A servo motor's encoder sits in an open cup at the rear and needs a removable lid. Measure from the flat face that the lid seats on, and from the motor's axis.
- The encoder is 58 mm across and stands 13.5 mm out of the face; keep at least 2 mm free beyond it.
- The cup and its cable notch reach up to 66 mm from the axis in height.
- Four M4 threads at (±62, ±62).
- A 1.5 mm flat rubber gasket seals the joint to IP65 and needs a controlled squeeze.
- Keep clear of the 14 mm screw holes at (±76, ±76), and of a lifting lug whose foot comes down to 78 mm above the axis.
- Dealers take it off for service. 2,000 a year.

A thin lid with many small features, 2,000 times a year, suits pressure die casting in A380, used as cast and painted.

It is 154 mm across, which stays 1 mm below the lug's foot. The corners are cut by 18 mm to pass the large screw holes. The rim is 15 mm high, and only the middle rises 4 mm more. Inside, that crown is 16 mm deep and leaves 2.5 mm over the encoder.

The gasket lies in a bed 1.2 mm deep. A 1.5 mm outer lip and pads round the screws seat metal to metal, so the 1.5 mm rubber is always squeezed by 0.3, however hard the screws are tightened.

The screw holes and their 8 mm head wells are cored with draft, so nothing needs drilling. The top is 3 mm thick and the rim 5 mm; the sides lean 1.5 degrees outside and 3 inside to leave the die.

The model, in build123d:

```python
"""Cover."""

from math import cos, radians, sin, sqrt, tan
from build123d import *

COVER_AT = 351
END_AT = 370
CLEARANCE = {3: 3.4, 4: 4.5, 5: 5.5, 8: 9}
COVER_W, COVER_CORNER, COVER_H = 154, 18, 15
COVER_WALL, COVER_SCREW, CROWN_R = 3, 62, 42
RIM_W, LIP_W, LID_SEAT = 5, 1.5, 3.8
GASKET_ROOM = 1.2
DIE_DRAFT, CORE_DRAFT, COUNTERBORE_D = 1.5, 3, 8


def slope(angle):
    return tan(radians(angle))


def polar(radius, angle):
    return radius * cos(radians(angle)), radius * sin(radians(angle))


def square(half):
    return [(half, half), (-half, half), (-half, -half), (half, -half)]


def turned(points, angle):
    c, s = polar(1, angle)
    return [(x * c - y * s, x * s + y * c, *r) for x, y, *r in points]


def octagon(across, corner, radius):
    a, b = across / 2, across / 2 - corner
    return [p for k in range(4) for p in turned([(a, b, radius), (b, a, radius)], 90 * k)]


def outline(points, plane=Plane.XY):
    """A sketch through the points, with the corners rounded that have a radius."""
    with BuildSketch(plane) as sketch:
        with BuildLine():
            Polyline(*[p[:2] for p in points], close=True)
        make_face()
        for x, y, radius in (p for p in points if len(p) > 2):
            fillet(sketch.vertices().sort_by_distance((x, y, 0))[0], radius)
    return sketch.sketch


def section(points):
    return outline(points, Plane.XZ)


def drafted(points, height, angle, top_radius=0):
    """An upright prism whose sides lean in."""
    with BuildPart() as prism:
        extrude(outline(points), height)
        draft(prism.faces().filter_by(Axis.Z, reverse=True), Plane.XY, angle)
        if top_radius:
            fillet(prism.faces().sort_by(Axis.Z)[-1].edges(), top_radius)
    return prism.part


def cover_outline(inset):
    return octagon(COVER_W - 2 * inset, COVER_CORNER - inset * (2 - sqrt(2)), 7 - inset)


def eared(half, screw, boss, nook=1.5):
    """A square opening whose corners give way to the screw bosses."""
    ear = screw - boss
    return [p for k in range(4) for p in turned([(half, ear, nook), (ear, ear, boss - 1), (ear, half, nook)], 90 * k)]


def screw_well(top):
    """A cored counterbore and clearance hole for an M4 cap screw."""
    r, well = CLEARANCE[4] / 2, COUNTERBORE_D / 2
    with BuildPart() as hole:
        revolve(section([(0, 0), (r + LID_SEAT * slope(CORE_DRAFT), 0), (r, LID_SEAT), (well, LID_SEAT),
                         (well + (top - LID_SEAT) * slope(CORE_DRAFT), top), (0, top)]), Axis.Z)
    return hole.part


COVER_OPENING, COVER_PAD_D = eared(COVER_W / 2 - RIM_W, COVER_SCREW, 7.5, 4), 7

rise = END_AT - COVER_AT - COVER_H
with BuildPart() as cover:
    add(drafted(cover_outline(0), COVER_H, DIE_DRAFT, 2))
    crown = [(0, COVER_H), (CROWN_R + rise, COVER_H), (CROWN_R, COVER_H + rise, 4), (0, COVER_H + rise)]
    revolve(section(crown), Axis.Z)  # room for the encoder
    add(drafted(COVER_OPENING, COVER_H - COVER_WALL, CORE_DRAFT, 1.5), mode=Mode.SUBTRACT)
    revolve(section([(max(r - 1, 0), z - COVER_WALL, *more) for r, z, *more in crown]), Axis.Z, mode=Mode.SUBTRACT)
    with BuildSketch():  # the gasket's bed; lip and pads seat on the shield
        add(outline(cover_outline(LIP_W)))
        with Locations(*square(COVER_SCREW)):
            Circle(COVER_PAD_D / 2, mode=Mode.SUBTRACT)
    extrude(amount=GASKET_ROOM, mode=Mode.SUBTRACT)
    with Locations(*square(COVER_SCREW)):
        add(screw_well(COVER_H), mode=Mode.SUBTRACT)

result = cover.part
```
